The visible rim of a toy car's wheel, which also clamps the tyre. z runs outward from the tyre's middle.

- Tyre bead: soft, 18.2 mm inside radius, 1.9 mm thick, backed by a ring's end at z 11.5. It should be squeezed by 0.3 mm. The sidewall leaves a recess of 20.4 mm radius outside it.
- That ring's bore is 18.6 mm in radius. Five keys in it, 1.6 mm wide and evenly spaced, stand in to 17 mm radius and end at z 9.
- Inner rim: a 5 mm boss on the axis, ending at z 7, takes a 2.3 × 8 mm screw with a 4.4 mm head.
- Nothing past z 17, so that the tyre touches walls first.
- Loads: 25 N fore-and-aft, half a crash load, and 0.45 N m of twist.
- Looks matter; five-spoke style. 800,000 a year.

At 800,000 a year and with a styled face, this is a moulding. ABS gives the finish; its strength in a crash is to be tested.

A flange of 20.2 mm radius has its clamping face at z 13.1. With the ring at 11.5 the bead is left 1.6 mm, which is the 0.3 mm squeeze. The barrel behind it, 18.5 mm in radius with a 1.5 mm wall, passes through the bead into the ring, where its draft leaves it at least 0.17 mm of room all round. Five notches, 1.8 mm wide at their closed end and flared at the mouth, find the keys. The twist is 0.45 / 0.018 = 25 N, or 5 N on each key.

The centre has a 1.5 mm floor that lands on the boss, with a short socket round it. With only 0.1 mm of room all round, this socket is what centres the rim. The screw's head seats 6.6 mm below the hub's face, out of reach of knocks. Five egg-shaped holes lie between the spokes, and the notches are on the spokes, where the face is whole.

The part in FreeCAD (millimetres):

```python
"""Outer rim. Its barrel passes the outer bead into the bead ring, and its flange clamps that bead."""

import math
import FreeCAD as App
import Part
from FreeCAD import Vector

WALL = 1.5
RIB = 1.3
DRAFT = 1.0
PLAY = 0.2
BOSS_D = 5.0
CLEAR_D = 2.6
SEAT_R = 18.5
BEAD_OUT = 13.1
FLANGE_R = 20.2
RIM_FACE, HUB_FACE, DISH_Z = 14.5, 15.1, 12.8
RIM_STEP_R, DISH_R, HUB_FLAT_R = 17.9, 16.2, 6.5
RECESS_R, RECESS_FLOOR = 3.9, 8.5
RIM_HOLES = 5
RIM_HOLE = [(6.9, 0), (8.1, 3.0), (11.3, 4.5), (14.1, 4.5), (15.2, 2.4), (15.5, 0)]
DIMPLE_AT, DIMPLE_D = 6.6, 2.0
HUB_TOP = RECESS_FLOOR - WALL
BARREL_END = 6
RIM_KEY, RIM_KEY_Z = 1.6, (-13.4, 9)  # ribs in the bead ring's bore, which key both rims


def face(points):
    return Part.Face(Part.makePolygon([*points, points[0]]))


def lean(height, draft=DRAFT):
    return abs(height) * math.tan(math.radians(draft))


def turned(points):
    """An outline in (radius, z), revolved."""
    return face([Vector(r, 0, z) for r, z in points]).revolve(Vector(0, 0, 0), Vector(0, 0, 1), 360)


def whole(half):
    """A closed outline from its half on one side of the first axis."""
    return [*half, *((a, -z) for a, z in reversed(half) if z)]


def around(shape, start=0):
    """Copies of a shape, one for each hole of the rim."""
    return [shape.rotated(Vector(0, 0, 0), Vector(0, 0, 1), start + k * 360 / RIM_HOLES) for k in range(RIM_HOLES)]


def rim_keys(width, radii, z0, z1, draft):
    """Notches, one on each spoke, widening from z0 to z1."""
    r0, r1 = radii
    a, b = width / 2, width / 2 + lean(z1 - z0, draft)
    key = face([Vector(r0, -a, z0), Vector(r0, a, z0), Vector(r0, b, z1), Vector(r0, -b, z1)]).extrude(Vector(r1 - r0, 0, 0))
    return around(key, 180 / RIM_HOLES)


tube, socket, mouth = RECESS_R + RIB, BOSS_D / 2 + 0.1, HUB_TOP - 2
rim = turned([
    (CLEAR_D / 2, RECESS_FLOOR), (RECESS_R - lean(HUB_FACE - RECESS_FLOOR), RECESS_FLOOR), (RECESS_R, HUB_FACE - 0.3), (RECESS_R + 0.3, HUB_FACE), (HUB_FLAT_R, HUB_FACE - 0.1),
    (DISH_R - 0.6, DISH_Z), (DISH_R + 0.6, DISH_Z), (RIM_STEP_R - 0.4, DISH_Z + 0.5), (RIM_STEP_R, RIM_FACE), (FLANGE_R - 0.4, RIM_FACE), (FLANGE_R, RIM_FACE - 0.4),
    (FLANGE_R, BEAD_OUT), (SEAT_R, BEAD_OUT), (SEAT_R - lean(BEAD_OUT - BARREL_END), BARREL_END + 1.2), (SEAT_R - 0.7, BARREL_END), (SEAT_R - WALL, BARREL_END),
    (SEAT_R - WALL - lean(DISH_Z - BARREL_END), DISH_Z - WALL), (DISH_R - 0.8, DISH_Z - WALL), (tube + 1, HUB_FACE - WALL - 0.1), (tube, HUB_FACE - WALL - 0.1),
    (tube - lean(HUB_FACE - RECESS_FLOOR), HUB_TOP), (socket + RIB, HUB_TOP), (socket + RIB - 0.05, mouth), (socket + 0.4, mouth), (socket + 0.05, mouth + 0.4),
    (socket, HUB_TOP), (CLEAR_D / 2, HUB_TOP)])

outline = Part.BSplineCurve()
outline.interpolate(Points=[Vector(x, y, HUB_FACE) for x, y in whole(RIM_HOLE)], PeriodicFlag=True)
hole = Part.Face(Part.Wire([outline.toShape()])).extrude(Vector(0, 0, -5))
dimple = Part.makeCylinder(DIMPLE_D / 2, 0.9, Vector(DIMPLE_AT, 0, HUB_FACE - 0.9 / 2))
keys = rim_keys(RIM_KEY + PLAY, (SEAT_R - 3, SEAT_R + 1), RIM_KEY_Z[1] + PLAY, BARREL_END, 8)

for tool in [*around(hole), *around(dimple, 180 / RIM_HOLES), *keys]:
    rim = rim.cut(tool)

result = rim
Part.show(result)
```
